The outer side of a tracked trailer mover carries bolts, cams and axle ends that need a cover against dirt, knocks and fingers. The datum is midway between the axles, on a plane 1.5 mm outside the wheels' discs; x runs along the track, y up, z outwards.

- Axle ends at x = ±201.2, reaching z = 12.5.
- Bolt heads at x = ±20 and ±118 on y = 0, reaching z = 14.4.
- Flat bars along y = 0, 40 wide, out to x = ±231 and z = 7.5.
- Axles and bars slide up to 5 mm either way along x when the belts are adjusted.
- Belt guide screws at x = ±120.5 and ±134.5, y = 40.5, reaching z = 2.
- Belt guide wings, 30 wide round x = ±127.5, from y = 53 upwards, reaching z = 1.7.
- Roller bolt heads at x = 0, ±55 and ±110, y = -39.5, 14.2 across, reaching z = 3.1.
- Fixing: the frame's face at z = -3.5 has M4 threads at (±97.5, ±40.5).
- The machine's width matters, so keep it shallow.
- Sun, rain and gravel; removed to adjust the belts.
- 2,000 pieces a year.

At 2,000 a year a two-plate mould is justified, and ASA stands up to sunlight without paint. The wall is 2.5 mm, with 2 degrees of draft on the sides.

The outline is a long slot of 51 mm radius round each axle, 504.5 mm long, so it takes in the bars' ends. A flange 8.5 mm high steps up to a dome at z = 20. The middle field is sunk by 1.2 mm for a label. Its inside is at z = 16.3, which still clears the bolt heads by 1.9 mm.

Four bosses reach back 3.5 mm to the frame, so the screws clamp plastic against metal and don't bend the shell. Each M4 head lies flush in a raised collar, where it can't catch. With plain bosses, the hollow cut into the dome above each collar would leave only 0.6 mm of wall at its foot, and a knock could crack it there. So each boss widens inside to 18 mm across from z = 11 up to the dome, which keeps the wall at 2.5 mm. Two hollow pads stand over the belt guide screws. Open at the top, they would let in dirt and gravel through gaps 27 mm wide and 9.2 mm high, so a 2 mm wall closes each along the pad's top edge, down to z = 0. It clears the screw heads by 6 mm and the guide wings by 0.8 mm.

The model, in CadQuery:

```python
"""Side cover."""

import math
import cadquery as cq

SIDES = (1, -1)
CLEAR = {3: 3.4, 4: 4.5, 5: 5.5, 6: 6.6, 8: 9}  # clearance holes, ISO 273
TOOTH_PITCH = 11.18  # of the track belt; 36 pitches part the axles
RUN_TEETH = 36
AXLE_Y = RUN_TEETH * TOOTH_PITCH / 2
COVER_X, COVER_R, COVER_FLANGE, COVER_H, COVER_WALL, COVER_DRAFT = 222.5, 51, 8.5, 20, 2.5, 2
DOME_R, DOME_STEP, DOME_KNEE, LABEL_R, LABEL_DEEP, LABEL_SLOPE = 41.5, 3, (31, 17), 17, 1.2, 1.5
COVER_SCREW = (97.5, 40.5)
COVER_COLLAR_D, COVER_COLLAR_Z, COVER_WELL_D, COVER_WELL_Z, COVER_BOSS_D = 12, 13.5, 8, 9.5, 9  # each screw's head lies flush in a raised collar
COVER_BOSS_TOP_D = 18  # keeps a full wall behind the hollow above each collar
PAD_W, PAD_H, PAD_PROUD, PAD_WALL, RIDGE_HALF, RIDGE_H, RIDGE_W = 31, 11.5, 3.2, 2, 190, 1, 3.5
GUIDE_Y = 127.5
FRAME_X1 = 219


def both_sides(points):
    """The points at +x and at -x."""
    return [(side * x, y) for x, y in points for side in SIDES]


def corners(x, y):
    return both_sides([(x, y), (x, -y)])


def cover_shape(inset, start):
    """Flange and dome, as a solid: one half section, run along the straights and turned round the ends."""
    lean = math.tan(math.radians(COVER_DRAFT))
    rim, flange, top = COVER_R - inset, COVER_FLANGE - inset, COVER_H - inset
    foot, knee = DOME_R - inset * 0.9, (DOME_KNEE[0] - inset * 0.4, DOME_KNEE[1] - inset * 0.9)
    brow = (foot - 0.4, COVER_FLANGE + DOME_STEP - inset * 0.6)
    label = LABEL_R + inset * 0.3
    shoulder = (rim - flange * lean, flange)
    outline = (
        cq.Workplane("XY")
        .moveTo(0, start)
        .lineTo(rim - start * lean, start)
        .lineTo(*shoulder)
        .lineTo(foot, flange)
        .lineTo(*brow)
        .threePointArc(knee, (label + 1, top))
        .lineTo(label, top)
        .lineTo(label - LABEL_SLOPE, top - LABEL_DEEP)
        .lineTo(0, top - LABEL_DEEP)
        .close()
        .val()
    )
    section = (
        cq.Sketch()
        .face(outline)
        .vertices(cq.selectors.NearestToPointSelector((*shoulder, 0)))
        .fillet(0.5 if inset else 1.5)
        .reset()
        .vertices(cq.selectors.NearestToPointSelector((*brow, 0)))
        .fillet(1.5)
        .reset()
    )
    half = cq.Workplane("YZ").placeSketch(section).extrude(AXLE_Y, both=True)
    shape = half.union(half.mirror("XZ"))
    for side in SIDES:
        end = (
            cq.Workplane("YZ", origin=(side * AXLE_Y, 0, 0))
            .placeSketch(section)
            .revolve(180, (0, 0, 0), (0, -side, 0))
        )
        shape = shape.union(end)
    return shape


COVER_SCREWS = corners(*COVER_SCREW)
COVER_BOSS_L = COVER_X - FRAME_X1
PADS = both_sides([(GUIDE_Y, COVER_R + RIDGE_H + 0.2)])


def screw_cones(z, height, bottom_r, top_r):
    """A cone at each of the cover's screws, standing on height z."""
    cone = cq.Solid.makeCone(bottom_r, top_r, height)
    return (
        cq.Workplane("XY", origin=(0, 0, z))
        .pushPoints(COVER_SCREWS)
        .eachpoint(lambda loc: cone.moved(loc))
    )


def cover_outside():
    # ridge along the top
    ridge = (
        cq.Workplane("XY")
        .center(0, COVER_R + RIDGE_H - (RIDGE_H + 1) / 2)
        .rect(2 * RIDGE_HALF, RIDGE_H + 1)
        .extrude(RIDGE_W, taper=COVER_DRAFT)
    )
    # pads over the belt guides' screws
    pads = (
        cq.Workplane("XY")
        .pushPoints([(x, y - PAD_H / 2) for x, y in PADS])
        .rect(PAD_W, PAD_H)
        .extrude(COVER_FLANGE + PAD_PROUD, taper=COVER_DRAFT)
    )
    collar_h = COVER_COLLAR_Z - COVER_FLANGE + 1
    well_h = COVER_COLLAR_Z - COVER_WELL_Z
    return (
        cover_shape(0, 0)
        .union(ridge)
        .union(pads)
        .union(screw_cones(COVER_COLLAR_Z - collar_h, collar_h, COVER_COLLAR_D / 2 + 0.3, COVER_COLLAR_D / 2))
        .cut(screw_cones(COVER_COLLAR_Z, COVER_H - COVER_COLLAR_Z, COVER_COLLAR_D / 2 + 0.2, COVER_COLLAR_D / 2 + 1.5))
        .cut(screw_cones(COVER_WELL_Z, well_h, COVER_WELL_D / 2, COVER_WELL_D / 2 + 0.15))
    )


def cover_bosses():
    z = COVER_WELL_Z - COVER_WALL + 0.3
    return (
        screw_cones(z, COVER_H - COVER_WELL_Z, COVER_WELL_D / 2 + 1.8, COVER_WELL_D / 2 + 2.2)
        .union(screw_cones(-COVER_BOSS_L, z + COVER_BOSS_L, COVER_BOSS_D / 2 - 0.2, COVER_BOSS_D / 2))
        .union(screw_cones(COVER_COLLAR_Z - COVER_WALL, COVER_H - COVER_COLLAR_Z + COVER_WALL, COVER_BOSS_TOP_D / 2, COVER_BOSS_TOP_D / 2 + 0.3))
    )


def cover_pockets():
    """The pads are hollow over the belt guides' screws; a wall along the top keeps dirt and gravel out."""
    return (
        cq.Workplane("XY")
        .pushPoints([(x, y - PAD_WALL - PAD_H / 2) for x, y in PADS])
        .rect(PAD_W - 2 * PAD_WALL, PAD_H)
        .extrude(COVER_FLANGE + PAD_PROUD - COVER_WALL, taper=COVER_DRAFT)
    )


def cover_holes():
    return screw_cones(-COVER_BOSS_L, COVER_BOSS_L + COVER_WELL_Z, CLEAR[4] / 2, CLEAR[4] / 2 + 0.12)


def cover_room():
    return (
        cover_shape(COVER_WALL, -COVER_BOSS_L - 1)
        .union(cover_pockets())
        .cut(cover_bosses())
    )


boss_ends = (
    cq.Workplane("XY")
    .pushPoints(COVER_SCREWS)
    .circle(COVER_BOSS_D / 2 + 1)
    .extrude(-COVER_BOSS_L)
)
cover = (
    cover_outside()
    .union(boss_ends)
    .cut(cover_room())
    .cut(cover_holes())
)

result = cover
```
